A small round mirror hangs at the top of a robot's mast, over a camera that looks straight up, and this part carries it. From the mast's axis, three M3 rods come up at a radius of 50 mm, at 90°, 210° and 330°, with nuts below and above. The mirror weighs a few grams, has a flat back 14 mm across and is held by one M3 screw on the axis; it must sit centred over the lens. The lens is 61 mm below, and ceiling lights should not shine straight into it. The wire of a 433 MHz aerial ends 1.4 mm under the part, 52 mm from the axis. Weight up here makes the robot tip. Make five a year.

A plain disc does all three jobs. It joins the rods, carries the mirror and shades the lens: at 110 mm across and 61 mm up, it covers 42° to every side of the lens's axis.

Metal so close to the aerial's tip would detune it, so the disc is acetal. It weighs 40 g, against 76 g for the same disc in aluminium. It is 3 mm thick and laser cut, since it has only round outlines.

The centre hole is 3.2 mm, a close fit on the M3 screw, so the mirror stays centred on the disc. The rod holes are 3.4 mm and leave 0.2 mm of play each way, with which the whole disc can be shifted until the picture is centred. Outside each rod hole 3.3 mm of material remains.

The model, in FreeCAD:

```python
"""Top disc."""

import math

import FreeCAD as App
import Part
from FreeCAD import Vector

CLEAR = {2: 2.4, 2.5: 2.9, 3: 3.4}
MAST_R, MAST_ANGLES = 50, (210, 330, 90)
TOP_DISC_D = 110
TOP_DISC_T = 3
MIRROR_HOLE = 3.2


def plan(angle, out):
    """A place measured out from the disc's axis, at that angle, as x and y."""
    a = math.radians(angle)
    return out * math.cos(a), out * math.sin(a)


MAST_HOLES = [plan(a, MAST_R) for a in MAST_ANGLES]

disc = Part.makeCylinder(TOP_DISC_D / 2, TOP_DISC_T)
holes = [Part.makeCylinder(MIRROR_HOLE / 2, TOP_DISC_T + 2, Vector(0, 0, -1))]
for x, y in MAST_HOLES:
    holes.append(Part.makeCylinder(CLEAR[3] / 2, TOP_DISC_T + 2, Vector(x, y, -1)))

result = disc.cut(holes)
Part.show(result)
```
